- Links a gripper finger to its rail carriage and rack. Datum: the carriage's top face and the drive pinion's axis; x along the travel, y up. Shown with the cup gripped; from there it moves 37 mm to +x and 3 mm back.
- Carriage: 39.9 × 20, centre at x −17, y −22; four M3 threads on 16 × 15.
- Rack under the slide: two M2 threads at x −17 and −1, y −9.6.
- Pinion: Ø13 below the datum, its hub Ø10 above.
- The other finger's leg passes over this piece, 5.3 mm above the datum.
- Finger carrier: seats 12 mm above the datum, in a groove 8.1 wide round x 9.3; two M3 screws at y −51.5 and −63.5.
- Way out of the case: a slot 4 to 12.5 mm up, as far as x 50.5. Inner walls at x 51.5 and y −35.5, corner R10.5.
- Grip: 24 N along x, 130 mm above the datum. 1,500 a year.

The piece is a flat pad with a leg, milled from 7075 bar in two set-ups.

The other finger's leg leaves 5.3 mm, so the pad is 5 mm thick and its screw heads are sunk. Its edge stays 6.7 mm from the pinion's axis, 1.7 mm off the hub.

The leg stands higher, from 5.3 to 12 mm, and so passes the slot with room above and below. It is 8 mm wide, to fit the carrier's groove. The grip acts about 121 mm above the leg's middle and twists it with 24 × 0.121 = 2.9 N m. On 8 × 6.7 mm that is about 37 MPa, far below what 7075 bears.

Fully open, the pad ends 1.2 mm from the case's side, and the leg 0.2 mm from the slot's end. The pad's lower corner would then hit the case's round corner, so it is cut back by 6 mm.

The part in build123d (millimetres):

```python
"""Near slide. A pad on the carriage, and a leg that runs from it down through the slot. The brief's datum lies at x 0, y 8, z 38 here."""

from math import hypot, radians, tan
from types import SimpleNamespace
from build123d import *

class Sizes(SimpleNamespace):
    """A set of named sizes."""
    __hash__ = object.__hash__


PITCH = {2: 0.4, 2.5: 0.45, 3: 0.5, 4: 0.7, 5: 0.8, 6: 1}
CLEAR = {2: 2.2, 2.5: 2.7, 3: 3.4, 4: 4.5, 5: 5.5, 6: 6.6}
FLIP = Rot(180, 0, 0)
BOX = Sizes(w=108, top=64, bottom=-30, r=13, back=24.5, seam=61, front=71, wall=2.5, floor=4.5, back_edge=1.5, front_edge=2)
FINGER = Sizes(top=-37, bottom=-62, root=68, inner=12.5, outer=21, band_r=48, boss=14, screws=(-43.5, -55.5))
STROKE, OPENED = 40, 3
PINION = Sizes(y=8, module=0.5, teeth=24, w=5, hub_d=10, hub_l=5.5, bore=4)
RAIL = Sizes(offset=22, l=90, w=9, h=6.5, groove=4.5, sink=3.5, seat=1, room=0.3, screws=(-20, 0, 20), spare=(-40, 40))  # 5 longer at each end than the carriage's way
CARRIAGE = Sizes(l=39.9, w=20, h=10, under=2, holes=(16, 15), x=OPENED - STROKE / 2)
RACK = Sizes(x0=OPENED - 46, x1=OPENED + 8, h=6, t=6, screws=(OPENED - 20, OPENED - 4), screw_y=3.6)
SLIDE = Sizes(x0=OPENED - 33, leg0=OPENED + 2.3, leg1=OPENED + 10.3, near=6.7, far=33.8, corner=6, pad=5, leg_z=5.3, t=12)
BOX_FLOOR = BOX.back + BOX.floor
RAIL_Z = BOX_FLOOR - RAIL.seat
SLIDE_Z = RAIL_Z + CARRIAGE.h


def corners(w, h):
    return [(i * w / 2, k * h / 2) for i in (-1, 1) for k in (-1, 1)]


def holes(places, d, depth, tap=0, ream=False, sink=0, flat=False, pitch=0):
    """A set of like holes. tap: the depth of thread; sink: a countersink's diameter; flat: a flat bottom."""
    return Sizes(places=list(places), d=d, depth=depth, tap=tap, ream=ream, sink=sink, flat=flat, pitch=pitch or PITCH.get(d))


def tapped(places, d, depth, pitch=0):
    return holes(places, d, depth + 3 * (pitch or PITCH[d]), tap=depth, pitch=pitch)


def hole_bodies(sets):
    """What the drills, taps and countersinks take away."""
    bodies = []
    for h in sets:
        r, over = h.d / 2, 0.3 if h.sink else 0
        core = r - h.pitch / 2 if h.tap else r
        mouth = [(h.sink / 2 + over, over), (r, r - h.sink / 2)] if h.sink else [(r, 0)]
        thread = [(r, -h.tap), (core, -h.tap)] if h.tap else []
        tool = turned([(0, over), *mouth, *thread, (core, -h.depth), (0, -h.depth - (0 if h.flat else core * tan(radians(31))))])
        bodies += [place * tool for place in h.places]
    return bodies


def chamfered(profile):
    """Corners given as (radius, z, chamfer) become two points."""
    points = []
    for before, corner, after in zip(profile[-1:] + profile, profile, profile[1:] + profile[:1]):
        if len(corner) == 2:
            points.append(corner)
        for other in (before, after) if len(corner) == 3 else ():
            share = corner[2] / hypot(other[0] - corner[0], other[1] - corner[1])
            points.append((corner[0] + (other[0] - corner[0]) * share, corner[1] + (other[1] - corner[1]) * share))
    return [p for p, q in zip(points, points[1:] + points[:1]) if hypot(p[0] - q[0], p[1] - q[1]) > 1e-6]


def turned(profile):
    """A half section of (radius, z) points, revolved about z."""
    with BuildPart(mode=Mode.PRIVATE) as body:
        with BuildSketch(Plane.XZ):
            with BuildLine():
                Polyline(*chamfered(profile), close=True)
            make_face()
        revolve(axis=Axis.Z)
    return body.part


SIDES = {"near": Pos(0, PINION.y), "far": Pos(0, PINION.y) * Rot(0, 0, 180)}  # each slide's rail, carriage and rack, about the pinion
PITCH_R = PINION.module * PINION.teeth / 2
LEG_X = (SLIDE.leg0 + SLIDE.leg1) / 2
HAND = {"near": 1, "far": -1}


def slide_screws(side):
    """Places on the slide's pad: the carriage's four screws, and the rack's two."""
    top = SIDES[side] * Pos(0, 0, SLIDE_Z + SLIDE.pad)
    return [top * Pos(CARRIAGE.x + x, y - RAIL.offset) for x, y in corners(*CARRIAGE.holes)], [top * Pos(x, -PITCH_R - RACK.screw_y) for x in RACK.screws]


def slide_holes(side):
    sets = [tapped([Pos(HAND[side] * LEG_X, y, SLIDE_Z + SLIDE.leg_z) * FLIP for y in FINGER.screws], 3, SLIDE.t - SLIDE.leg_z + 1)]
    for places, d in zip(slide_screws(side), (3, 2)):
        sets += [holes(places, 2 * d, d, flat=True), holes([p * Pos(0, 0, -SLIDE.pad) * FLIP for p in places], CLEAR[d], SLIDE.pad)]
    return sets


def slide_pad(side):
    """One corner is cut back, to clear the round corner of the case."""
    s = SLIDE
    with BuildSketch(mode=Mode.PRIVATE) as pad:
        Polygon((s.x0, -s.near), (s.x0, -s.far), (s.leg1 - s.corner, -s.far), (s.leg1, s.corner - s.far), (s.leg1, -s.near), align=None)
    return SIDES[side] * Pos(0, 0, SLIDE_Z) * pad.sketch


side = "near"

s, pad = SLIDE, slide_pad(side)
root = pad.bounding_box().max.Y
with BuildPart() as slide:
    extrude(pad, s.leg_z)
    with Locations(SIDES[side] * Pos(s.leg0, -s.near, SLIDE_Z + s.pad)):
        Box(s.leg0 - s.x0, s.far - s.near, s.t, align=(Align.MAX, Align.MAX, Align.MIN), mode=Mode.SUBTRACT)
    with Locations((HAND[side] * LEG_X, root, SLIDE_Z + s.leg_z)):
        Box(s.leg1 - s.leg0, root - FINGER.bottom, s.t - s.leg_z, align=(Align.CENTER, Align.MAX, Align.MIN))
    add(hole_bodies(slide_holes(side)), mode=Mode.SUBTRACT)

result = slide.part
```
